Each robot arm is fastened through its hub by six screws, which lie at the bottom of an open bore. A cap has to keep splash and product dust out of that bore, yet come off on site without harm whenever the screws are checked. Datum: the hub's outer face, z = 0, outward positive.

The bore is 52 mm across and 7 mm deep at that diameter, then narrows to about 48 mm; it has a 0.5 mm lead-in. The hub is 75 mm across, and its milled face is clear to 77 mm; just beyond that, on the arm's side, the arm rises in a step about 4 mm high. The screw heads end 28 mm below the face. The arm swings to and fro at up to 581°/s about the bore's axis, so the swing doesn't pull the cap outward. IP54 applies, and the cap is seen. Make 180 a year.

The swing puts no force along the axis, but air shut in under the cap does: warmed by 30 K from 20 °C it gains 0.0104 MPa, which is 22 N on the 52 mm bore. An O-ring both seals the cap and holds it by friction, so it needs no screws. The squeezed ring bears on the bore with about 1 N/mm over 160 mm; fitted dry, at a friction of 0.3, it holds about 48 N. A 0.1 mm nylon line laid past the ring lets the air out while the cap is slowly pressed in, and is then drawn out; a thicker one would jam, as the spigot has only 0.1 mm of room all round.

It is round throughout, so I turn it from 6061-T6 bar and paint it, with the spigot and its groove masked. A 51.8 mm spigot, 6 mm long, guides it in the bore. Its groove is 49.6 mm across at the bottom, which leaves 1.2 mm for a 1.5 mm cord, a squeeze of 20%. The spigot is hollowed to 46 mm to save weight.

The 3 mm disc is 74 mm across, just inside the hub's edge, with a 2 mm rounding on top. Outside 70 mm its underside is relieved by 0.8 mm. A flat blade fits into that gap and lifts the cap from any side but the arm's, where the step stands 1.5 mm from the rim.

CAD program (FreeCAD, mm):

```python
"""Hub cap."""

import FreeCAD as App
import Part
from FreeCAD import Vector

LEAD_IN = 0.5
CAP_D, CAP_T, CAP_ROUND = 74, 3, 2
CAP_SPIGOT = 51.8
CAP_SEAT_L = 6
CAP_HOLLOW = 46
CAP_GROOVE, CAP_RING_Z, PRY_D, PRY_GAP = 49.6, -3, 70, 0.8  # an O-ring holds the cap, and a blade goes under its rim
CORD_GROOVE = 2


def ring(bore, d, z0, z1):
    outer = Part.makeCylinder(d / 2, z1 - z0, Vector(0, 0, z0))
    inner = Part.makeCylinder(bore / 2, z1 - z0, Vector(0, 0, z0))
    return outer.cut(inner)


rim = Part.makeCylinder(CAP_D / 2, CAP_T - PRY_GAP, Vector(0, 0, PRY_GAP))
rim = rim.makeFillet(CAP_ROUND, [e for e in rim.Edges if abs(e.CenterOfMass.z - CAP_T) < 1e-4])
pry = Part.makeCylinder(PRY_D / 2, PRY_GAP)
spigot = Part.makeCylinder(CAP_SPIGOT / 2, CAP_SEAT_L - 1, Vector(0, 0, 1 - CAP_SEAT_L))
tip = Part.makeCone(CAP_SPIGOT / 2 - LEAD_IN, CAP_SPIGOT / 2, 1, Vector(0, 0, -CAP_SEAT_L))

cap = rim.multiFuse([pry, spigot, tip]).removeSplitter()
cap = cap.cut(Part.makeCylinder(CAP_HOLLOW / 2, CAP_SEAT_L, Vector(0, 0, -CAP_SEAT_L)))
cap = cap.cut(ring(CAP_GROOVE, CAP_D, CAP_RING_Z - CORD_GROOVE / 2, CAP_RING_Z + CORD_GROOVE / 2))

result = cap
Part.show(result)
```
